A surgical robot's boom is a box between two cheeks. This piece closes its top, carries the handle and shelters the tilting head at the end.

Datum: x from the arm's swivel axis, y from the middle, depth from the top face.
- Root plate: x 65 to 77, M5 threads at x 71, y ±20, its top at depth 20.
- Cheeks: inner faces y ±45, outer ±55, ending at x 454; M4 screws at x 231, 249, 424, depth 13.
- Handle post on top: M8 threads at x 145, y ±20; 150 N pulls it sideways 180 mm up.
- Two drivers beneath: M3 at x 120 and 205, y ±31.
- A 42 mm motor stands through the top and sweeps x 289 to 385.
- Head: 110 mm round, centred at x 433; it tilts 15° each way about an axis at depth 98, and its lower edge lies at depth 176.
- A 4 mm lead comes up at x 172, y 31.
- Four a year.

The handle sets the thickness. Its sideways pull makes 150 x 0.18 = 27 N·m, a couple of 675 N between two M8 screws 40 mm apart. A 20 mm plate takes their heads sunk from below and still has edge enough for the cheeks' M4 threads.

It is 6061, milled in two set-ups and then drilled on edge for the cheeks' screws. The body is 90 mm wide and fits between the cheeks. Past x 455 it widens into a round nose of 59 mm radius, which covers the upright head with 4 mm to spare; at full tilt the head's lower edge swings out 14 mm past it. The nose's upper edge is rounded 8 mm. Where nose meets body, 9 mm relief holes make room for the cheeks' square ends.

The motor gets a slot from x 284 to 392, 50 mm wide, which leaves 4 mm at the motor's sides and a little more at the ends of its sweep. Around the slot the underside is pocketed to leave 8 mm, which takes about 0.24 kg off the boom's far end. A 9 mm hole takes a bush for the lead.

The part in OpenSCAD (millimetres):

```openscad
// Boom top.

$fn = 96;

LINK_GAP = 9;
BLOCK_FRONT = 56;
BOOM_X = BLOCK_FRONT + LINK_GAP;
BOOM_L = 433;
BOOM_W = 110;
BOOM_SIDE_T = 10;
BOOM_ROOT_T = 12;
BOOM_TOP_T = 20;
BOOM_IN = BOOM_W / 2 - BOOM_SIDE_T;
TOP_SCREW_XS = [231, 249, 424];
HORN_X0 = 124;
HORN_X1 = 166;
POST_BOLT_Y = 20;
DRIVER_PITCH = 62;
DRIVER_XS = [120, 205];
BUTTON_HOLE = [172, 31];
DRUM_D = 110;
LEAD_BUSH_D = 9;
PITCH = [[3, 0.5], [4, 0.7]];
CLEAR = [[5, 5.5], [8, 9]];
SINK = [[5, 9.5], [8, 15]];

HORN_MID = (HORN_X0 + HORN_X1) / 2;
neck = BOOM_L + 22;
rim_r = 8;
eps = 0.01;

module rect(x0, x1, y0, y1, r = 0) {
    translate([x0 + r, y0 + r])
        offset(r = r)
            square([x1 - x0 - 2 * r, y1 - y0 - 2 * r]);
}

module slab(z0, z1) {
    translate([0, 0, z0])
        linear_extrude(z1 - z0)
            children();
}

// A hole down from z = 0.
module drill(d, depth) {
    translate([0, 0, -depth])
        cylinder(d = d, h = depth + eps);
}

// Blind tapped hole; the tap drill goes two pitches deeper.
module tap(m, depth) {
    pitch = lookup(m, PITCH);
    drill(m, depth);
    drill(m - pitch, depth + 2 * pitch);
}

// Counterbored clearance hole.
module sink(m, depth, head) {
    drill(lookup(m, CLEAR), depth);
    drill(lookup(m, SINK), head);
}

// A round plate with its upper rim rounded.
module drum_plate(r) {
    rotate_extrude($fn = 360)
        polygon(concat(
            [[0, -BOOM_TOP_T], [r, -BOOM_TOP_T]],
            [for (k = [0:24])
                let (a = k * 90 / 24)
                [r - rim_r + rim_r * cos(a), -rim_r + rim_r * sin(a)]],
            [[0, 0]]
        ));
}

difference() {
    union() {
        difference() {
            translate([BOOM_L, 0, 0])
                drum_plate(DRUM_D / 2 + 4);
            slab(-BOOM_TOP_T - 1, 1)
                rect(0, neck, -BOOM_W, BOOM_W);
        }
        slab(-BOOM_TOP_T, 0)
            rect(BOOM_X, neck + eps, -BOOM_IN, BOOM_IN);
    }

    // corner reliefs
    for (s = [-1, 1])
        translate([neck - 2.5, s * (BOOM_IN + 2.5), 0])
            drill(9, BOOM_TOP_T + eps);

    // the yaw motor tilts in this slot
    slab(-BOOM_TOP_T - eps, eps)
        rect(284, 392, -25, 25, 20);
    slab(-BOOM_TOP_T - eps, -8)
        rect(270, 460, -33, 33, 12);

    for (s = [-1, 1]) {
        translate([BOOM_X + BOOM_ROOT_T / 2, s * 20, 0])
            sink(5, BOOM_TOP_T + eps, 6);
        translate([HORN_MID, s * POST_BOLT_Y, -BOOM_TOP_T])
            rotate([180, 0, 0])
                sink(8, BOOM_TOP_T + eps, 9);
        for (x = DRIVER_XS)
            translate([x, s * DRIVER_PITCH / 2, -BOOM_TOP_T])
                rotate([180, 0, 0])
                    tap(3, 8);
    }

    // for the release button's lead
    translate(BUTTON_HOLE)
        drill(LEAD_BUSH_D, BOOM_TOP_T + eps);

    for (s = [-1, 1], x = TOP_SCREW_XS)
        translate([x, s * BOOM_IN, -13])
            rotate([-s * 90, 0, 0])
                tap(4, 8);
}
```
